- Wing length between fuselage and outer wing of a 6 kg drone, right side. Datum: x forward, y outboard from the centre line, z up (mm).
- Root face y 88: leading edge x 27, trailing edge x -311, 6 mm plywood rib inside. Outer face y 280: x 4 and -257. Section 12 % thick, chord line z 84.
- Spars: 16 tube at x -80, z 89; 10 tube at x -175, z 86.2. They enter blind from the root.
- A metal joiner, 10 thick, sits on each spar's end at y 270 to 280 and clamps a boom at y 274, z 56. Rotor loads stay in this metal.
- Two motor controllers, 25 x 50 x 8, hang on a 72 x 80 plate under x -128, y 185. They need cooling air, and their leads go down to the boom.
- The outer wing's 16 x 4 tab enters at x -103, z 87, to y 243; M3 screw at x -100, y 250.
- The aileron servo's lead crosses the outer face in a socket, 10 x 5 and 8 deep, glued in flush at x -140, z 88.
- Air load 23 N.

With rotor loads in spars and joiners, the shell only has to keep its shape under 23 N of lift. A 0.9 mm ASA skin with two inner webs does that. It is printed upright on its outer end rib, without supports inside, and this governs most shapes:

- The webs' holes are pointed.
- The joiner pockets have sloped roofs.
- The controller windows and the lead slot narrow to 8 mm, which the printer bridges.

The joiners drop into pockets in the outer face that are open below, so metal meets the boom directly. A printed funnel in front of each one, flaring by 5.5 mm over 11 mm, leads the blind spar into it.

The underside has a 1.2 mm recess for the controllers' plate, with a screw boss at each corner. Beside the boom, a 32 x 26 mm slot passes the leads. The tab has a close slot, with a well above it for the screw. The root's rim is thickened to 1.4 mm where the plywood rib is glued.

The part in FreeCAD (millimetres):

```python
"""Right inner wing. It is drawn as the left one and mirrored at the end, so outboard is -y in the result: the brief's y 88 to 280 lies at -88 to -280."""

import math
import FreeCAD as App
import Part
from FreeCAD import Vector

GLUE = 0.15
FREE_FIT = 0.3
WELL_D = 10
PLY = 6
ROOT_Y, CRANK_Y = 88, 280
WING_ROWS = [(ROOT_Y, 27, -311, 84), (CRANK_Y, 4, -257, 84)]  # y, leading edge, trailing edge, chord line
WING_FOIL = ((0.212, 0.255, 0.112, 0.136), (0.124, 0.081, 0.103, 0.047))  # shape weights above and below: 12 % thick, cambered
TRAILING_EDGE = 1.2  # two beads
SKIN, RIM, END_RIB = 0.9, 1.4, 1.5
INNER_WEBS = (-50, -200)
WEB_HOLE_PITCH = 36
MAIN_SPAR, REAR_SPAR = (-80, 89, 16), (-175, 86.2, 10)  # x, z, diameter; tubes with a wall of 1
FUNNEL = (5.5, 11, 7)  # flare, length, and the throat's distance from the joiner; it leads a spar in
LOCK_AT = (-100, 250)
LOCK_WELL_Z = 93
TAB_X = (-111, -95)
TAB_Y = (243, 297)
TAB_Z = (85, 89)
SERVO_PLUG = (-140, 88)
SERVO_PLUG_BODY = (10, 5)
ESC_BAY = (-128, 185)
ESC_COVER = (72, 80)
ESC_OPENING = (28, 74)
ESC_SCREWS = (65, 60)
ESC_PITCH = 30
LEAD_SLOT, LEAD_SLOT_SIZE = (-129, 247), (32, 26)  # under the wing
BAY_SEAT, BAY_LEDGE, BAY_BRIDGE = 1.2, 1.7, 8  # openings narrow to what the printer bridges
BOOM_Z = 56
CLAMP_SPLIT = 1
JOINER_T = 10
JOINER_RINGS = (2.5, 2)
JOINER_FOOT = (8, 29, 12)  # along the boom, across it, and top above its axis
PILOT = 1.7  # for 2.2 tapping screws
CLEAR = {2: 2.4, 2.5: 2.9, 3: 3.4, 4: 4.5, 5: 5.3}

OUT = Vector(0, 1, 0)
IN = Vector(0, -1, 0)


def block(x, y, z, at=App.Placement()):
    """A box between two values on each axis."""
    box = Part.makeBox(x[1] - x[0], y[1] - y[0], z[1] - z[0], Vector(x[0], y[0], z[0]))
    return box.transformed(at.toMatrix())


def post(d, z0, z1, xy=(0, 0), at=App.Placement()):
    return Part.makeCylinder(d / 2, z1 - z0, Vector(xy[0], xy[1], z0)).transformed(at.toMatrix())


def spanwise(d, xz, y0, y1):
    return Part.makeCylinder(d / 2, y1 - y0, Vector(xz[0], y0, xz[1]), OUT)


def prism(points, way):
    """A polygon, extruded."""
    return Part.Face(Part.makePolygon([*points, points[0]])).extrude(way)


def cut_all(shape, tools):
    for tool in tools:
        shape = shape.cut(tool)
    return shape


def about(middle, size):
    return (middle - size / 2, middle + size / 2)


def steps(start, end, count):
    return [start + (end - start) * k / count for k in range(count + 1)]


def corners(pitch, middle=(0, 0)):
    return [(x, y) for x in about(middle[0], pitch[0]) for y in about(middle[1], pitch[1])]


def ordinate(foil, side, t, chord):
    """Height of the upper (1) or lower (-1) face over the chord line, t of the chord from the nose."""
    a, b, c, d = foil[side < 0]
    shape = a * (1 - t) ** 3 + 3 * b * t * (1 - t) ** 2 + 3 * c * t * t * (1 - t) + d * t**3
    return side * (chord * math.sqrt(t) * (1 - t) * shape + t * TRAILING_EDGE / 2)


def foil_points(foil, lead, trail, z, wall=0):
    """Points (x, z) from the trailing edge over the nose and back, a wall inside the skin."""
    chord, end, points = lead - trail, 1, []
    height = lambda side, t: ordinate(foil, side, t, chord)
    while wall and height(1, end) - height(-1, end) < 2 * wall + 1:
        end -= 0.002
    skip = 0.7 if wall else 0  # the hollow's nose is blunter than the skin's
    for k in range(-12, 13):
        side, t = (1 if k < 0 else -1), end * ((abs(k) + skip) / (12 + skip)) ** 2
        slope = (height(side, t + 1e-6) - height(side, t)) / (1e-6 * chord)
        skin = wall and wall + 0.4 * (1 - 2 * t) ** 10  # a little thicker at nose and tail
        inward = skin * side / math.hypot(1, slope)
        if k:
            points.append((lead - t * chord - inward * slope, z + height(side, t) - inward))
        else:
            points.append((lead - 1.1 * skin, z + (height(1, 2 * t) + height(-1, 2 * t)) / 2))
    return points


def foil_section(foil, y, *sizes, wall=0):
    points = [Vector(x, y, z) for x, z in foil_points(foil, *sizes, wall=wall)]
    curve = Part.BSplineCurve()
    curve.interpolate(Points=points, Parameters=[float(k) for k in range(len(points))])
    return Part.Wire([curve.toShape(), Part.makeLine(points[-1], points[0])])


def wing_row(y):
    a, b = WING_ROWS
    return [p + (q - p) * (y - a[0]) / (b[0] - a[0]) for p, q in zip(a[1:], b[1:])]


def wing_face(side, x, y):
    lead, trail, z = wing_row(y)
    return z + ordinate(WING_FOIL, side, (lead - x) / (lead - trail), lead - trail)


def wing_middle(x, y):
    return (wing_face(1, x, y) + wing_face(-1, x, y)) / 2


def wing_body(*stations):
    """A length of wing through stations of y and wall."""
    return Part.makeLoft([foil_section(WING_FOIL, y, *wing_row(y), wall=wall) for y, wall in stations], True, True)


def wing_skin(y0, y1):
    return Part.makeLoft([foil_section(WING_FOIL, y, *wing_row(y)) for y in steps(y0, y1, 8)], True, False, False, 8)


def wing_room(closed, mouth, rib):
    """The hollow of a length of wing, from its end rib to the thickened rim of its mouth, which takes so much of a plywood rib."""
    way = math.copysign(1, mouth - closed)
    return wing_body(*[(y, SKIN) for y in steps(closed + way * END_RIB, mouth - way * (rib + 6), 8)], (mouth - way * (rib + 1), RIM), (mouth + way, RIM))


def underside(x, y):
    """A frame on the wing's lower face, z into the wing."""
    along = Vector(20, 0, wing_face(-1, x + 10, y) - wing_face(-1, x - 10, y))
    across = Vector(0, 20, wing_face(-1, x, y + 10) - wing_face(-1, x, y - 10))
    normal = along.cross(across)
    return App.Placement(Vector(x, y, wing_face(-1, x, y)), App.Rotation(along, normal.cross(along), normal, "ZXY"))


ESC_FRAME = underside(*ESC_BAY)


def webs(places, y0, y1):
    """They have pointed holes, which print without support."""
    made = []
    for x in places:
        web = block(about(x, SKIN), (y0, y1), (60, 120))
        for y in range(round(y0) + WEB_HOLE_PITCH, round(y1) - WEB_HOLE_PITCH // 2, WEB_HOLE_PITCH):
            low, high, half = wing_face(-1, x, y), wing_face(1, x, y), WEB_HOLE_PITCH / 2 - 4
            z, point = (low + high) / 2, min((high - low) / 2 - 4, half - 2)
            outline = [(y - half, z), (y - half + point, z - point), (y + half - point, z - point), (y + half, z), (y + half - point, z + point), (y - half + point, z + point)]
            web = web.cut(prism([Vector(x - SKIN, a, b) for a, b in outline], Vector(2 * SKIN, 0, 0)))
        made.append(web)
    return made


def vents(y, holes):
    """Through the end rib at y: x and diameter."""
    return [spanwise(d, (x, wing_middle(x, y)), y - END_RIB - 0.5, y + END_RIB + 0.5) for x, d in holes]


def ramp(at, x, y, height, way=1):
    """A wedge on the plane z = 0 of a frame, which falls from a height at y to nothing that much further on."""
    outline = [(y, -1), (y + way * (height + 1), -1), (y, height)][::way]
    wedge = prism([Vector(x[0], a, b) for a, b in outline], Vector(x[1] - x[0], 0, 0))
    return wedge.transformed(at.toMatrix())


def narrowed(middle, size, z0, z1):
    """A rectangular opening whose low y end narrows to the bridge."""
    (x0, x1), (y0, y1) = about(middle[0], size[0]), about(middle[1], size[1])
    c = (size[0] - BAY_BRIDGE) / 2
    outline = [(x0 + c, y0), (x1 - c, y0), (x1, y0 + c), (x1, y1), (x0, y1), (x0, y0 + c)]
    return prism([Vector(x, y, z0) for x, y in outline], Vector(0, 0, z1 - z0))


def bay_frame(at, cover, screws):
    """Leaves a frame with screw bosses standing in the hollow. Ramps carry them on the side that is printed first."""
    tools = [
        block(about(0, cover[0] + 3), (-cover[1] / 2 - 2.5, cover[1] / 2 + 1.5), (-5, BAY_SEAT + BAY_LEDGE), at),
        ramp(at, about(0, cover[0] + 3), cover[1] / 2 + 1.5, BAY_SEAT + BAY_LEDGE),
    ]
    for x, y in corners(screws):
        tools.append(post(5.6, 0, BAY_SEAT + 7.5, (x, y), at))
        tools.append(ramp(at, about(x, 2), y + 2, BAY_SEAT + 7.4))
    return tools


def bay_opening(at, cover, opening, screws):
    tools = [
        block(about(0, cover[0] + 0.8), about(0, cover[1] + 0.8), (-5, BAY_SEAT), at),
        ramp(at, about(0, cover[0] + 0.8), -cover[1] / 2 - 0.4, BAY_SEAT, -1),
    ]
    for x in about(0, ESC_PITCH):
        tools.append(narrowed((x, 0), opening, -5, BAY_SEAT + 3).transformed(at.toMatrix()))
    for xy in corners(screws):
        tools.append(post(PILOT, 0, BAY_SEAT + 6.5, xy, at))
    return tools


def tab_room(y0, y1, grow):
    return block((TAB_X[0] - grow, TAB_X[1] + grow), (y0, y1), (TAB_Z[0] - grow, TAB_Z[1] + grow))


def plug_room(y0, y1, grow):
    return block(about(SERVO_PLUG[0], SERVO_PLUG_BODY[0] + 2 * grow), (y0, y1), about(SERVO_PLUG[1], SERVO_PLUG_BODY[1] + 2 * grow))


def joiner_outline(spar, ring, grow=0):
    """A ring round the spar on a tapered stem, which rises from the boom's axis."""
    x, z, d = spar
    radius = d / 2 + ring + grow
    half, top = JOINER_FOOT[0] / 2 + grow, BOOM_Z + JOINER_FOOT[2]
    angle = math.atan2(top - z, half) + math.acos(radius / math.hypot(half, top - z))
    right = [(half, BOOM_Z + CLAMP_SPLIT / 2), (half, top), (radius * math.cos(angle), z + radius * math.sin(angle))]
    left = [(-a, b) for a, b in right]
    points = [Vector(x + a, CRANK_Y, b) for a, b in [*left[::-1], *right]]
    arc = Part.Arc(points[-1], Vector(x, CRANK_Y, z + radius), points[0]).toShape()
    sides = [Part.makeLine(a, b) for a, b in zip(points, points[1:])]
    return Part.Face(Part.Wire([*sides, arc]))


def joiner_lug(spar, ring, grow, length):
    return joiner_outline(spar, ring, grow).extrude(IN * length)


def joiner_pocket(spar, ring):
    """Its roof slopes to the funnel's throat, so that it prints without support."""
    (x, z, d), roof, slope = spar, CRANK_Y - JOINER_T - 0.3, FUNNEL[2]
    pocket = Part.makeCone(d / 2 + FREE_FIT + slope, d / 2 + FREE_FIT, slope, Vector(x, roof, z), IN)
    pocket = pocket.fuse(spanwise(4 * d, (x, z), roof, CRANK_Y))
    pocket = pocket.common(joiner_lug(spar, ring, GLUE, 2 * JOINER_T))
    return pocket.fuse(spanwise(d + 2 * FREE_FIT, (x, z), roof - slope - 0.5, roof)).removeSplitter()


def funnel(spar, y):
    (x, z, d), (flare, length, _) = spar, FUNNEL
    throat = d / 2 + FREE_FIT
    start = Vector(x, y - length, z)
    outside = Part.makeCone(throat + flare + 1.2, throat + 1.2, length, start, OUT)
    return outside.cut(Part.makeCone(throat + flare, throat, length, start, OUT))


def lock_turned(angle):
    return App.Placement(Vector(LOCK_AT[0], LOCK_AT[1], 0), App.Rotation(Vector(0, 0, 1), angle))


def lead_slot():
    slot = narrowed(LEAD_SLOT, LEAD_SLOT_SIZE, 70, 80)
    end = LEAD_SLOT[1] + LEAD_SLOT_SIZE[1] / 2
    return slot.makeFillet(8, [e for e in slot.Edges if e.BoundBox.YMin > end - 0.01 and e.BoundBox.ZLength > 9])


def make_left_inner_wing():
    spars = list(zip((MAIN_SPAR, REAR_SPAR), JOINER_RINGS))

    tools = webs(INNER_WEBS, ROOT_Y + PLY + 0.3, CRANK_Y)
    tools += bay_frame(ESC_FRAME, ESC_COVER, ESC_SCREWS)
    for spar, ring in spars:
        tools.append(joiner_lug(spar, ring, 1.4, JOINER_T + FUNNEL[2] + 0.5))
        tools.append(funnel(spar, CRANK_Y - JOINER_T - FUNNEL[2] - 0.5))
    tools.append(tab_room(TAB_Y[0] - 2, CRANK_Y, 1.5))
    tools.append(block(about(LOCK_AT[0], SKIN), (LOCK_AT[1], CRANK_Y), (60, 120)))
    tools.append(plug_room(CRANK_Y - 8, CRANK_Y, 1.5))
    tools.append(post(WELL_D + 2.4, TAB_Z[1], 120, LOCK_AT))
    for angle in (45, 225):  # keel and gable, to print without support
        tools.append(block((0, WELL_D / 2 + 1.2), (0, WELL_D / 2 + 1.2), (TAB_Z[1], 120), lock_turned(angle)))
    room = cut_all(wing_room(CRANK_Y, ROOT_Y, PLY), tools)

    tools = [room]
    tools += bay_opening(ESC_FRAME, ESC_COVER, ESC_OPENING, ESC_SCREWS)
    tools += [joiner_pocket(spar, ring) for spar, ring in spars]
    tools.append(tab_room(TAB_Y[0] - 0.5, CRANK_Y, 0.2))
    tools.append(plug_room(CRANK_Y - 9, CRANK_Y, GLUE))
    tools.append(post(WELL_D, LOCK_WELL_Z, 120, LOCK_AT))
    tools.append(block((0, WELL_D / 2), (0, WELL_D / 2), (LOCK_WELL_Z, wing_face(1, *LOCK_AT) - 2 * SKIN), lock_turned(225)))
    tools.append(post(CLEAR[3], TAB_Z[0] - 2, LOCK_WELL_Z, LOCK_AT))
    tools.append(lead_slot())
    tools += vents(CRANK_Y, ((-17, 16), (-37, 18), (-59, 12), (-123, 14), (-157, 13), (-192, 8), (-220, 5)))
    return cut_all(wing_skin(ROOT_Y, CRANK_Y), tools).removeSplitter()


shape = make_left_inner_wing()

result = shape.mirror(Vector(0, 0, 0), Vector(0, 1, 0))
Part.show(result)
```
